A nylon cradle holds the shears on the robot's wrist spindle. The spindle alone would press too hard on the nylon, so something has to go between them. One a robot, 20 a year.

Zero is the front face of the fixed wrist housing, which is 38 mm across.
- Spindle: steel, 15 mm, sticking out 26 mm. An M5 bolt crosses it at 16 mm and goes through the cradle too.
- Cradle: its face is at 4 mm. Its hub is 38 mm wide along the bolt; keep at least 7 mm of nylon on each side. The socket will be cut to suit your part, up to 25 mm deep, and your part is glued in.

Worst case is 400 N at the jaws, 209 mm in front of the bolt and across the spindle, plus 6 N m of torque. The nylon yields at about 45 MPa. Nothing that turns may rub on the housing. Cradle and shears must come off by drawing the bolt.

The snag tips the cradle with 400 N x 209 mm = 84 N m, and the socket's wall must take it. The peak pressure is 6M / (dL²). The bare 15 mm spindle reaches 22 mm into the cradle, which makes 69 MPa, more than the nylon bears. A 23 mm collar, 24 mm deep in it, brings that down to 38 MPa and leaves 7.3 mm of nylon on each side of its socket.

A flange, 34 mm across and 3 mm thick, rests against the cradle's face and sets the depth for gluing. It leaves 1 mm to the fixed housing.

The bore is 15.1 mm, so the collar slides off the spindle by hand and stays in the cradle. A 5.1 mm cross hole lets the M5 bolt carry the torque from the spindle.

Aluminium 6061 is stiff enough to spread the load and adds little mass at the arm's end. The collar is turned and reamed from bar, then cross-drilled.

CAD program (CadQuery, mm):

```python
"""Wrist collar. z runs outward along the spindle; the housing's front face, the brief's zero, is at z = 81."""

import cadquery as cq

LEAD_IN = 0.5
WRIST_BEARING = (15, 32, 9)
COLLAR_D = 34
COLLAR_Z = (82, 85, 109)
COLLAR_SPIGOT = 23
CROSS_BOLT_Z = 97


def section(*corners):
    """The half section of a round piece, from (diameter, z)."""
    return cq.Workplane("XZ").polyline([(d / 2, z) for d, z in corners]).close()


bore, (start, step, end) = WRIST_BEARING[0] + 0.1, COLLAR_Z
part = section(
    (bore + 1, start),
    (COLLAR_D - 2, start),
    (COLLAR_D, start + 1),
    (COLLAR_D, step),
    (COLLAR_SPIGOT, step),
    (COLLAR_SPIGOT, end - 1),
    (COLLAR_SPIGOT - 2, end),
    (bore, end),
    (bore, start + LEAD_IN),
).revolve(360, (0, 0, 0), (0, 1, 0))

cross_bolt = (
    cq.Workplane("XZ", origin=(0, 0, CROSS_BOLT_Z))
    .circle(5.1 / 2)
    .extrude(COLLAR_SPIGOT / 2, both=True)
)

result = part.cut(cross_bolt)
```
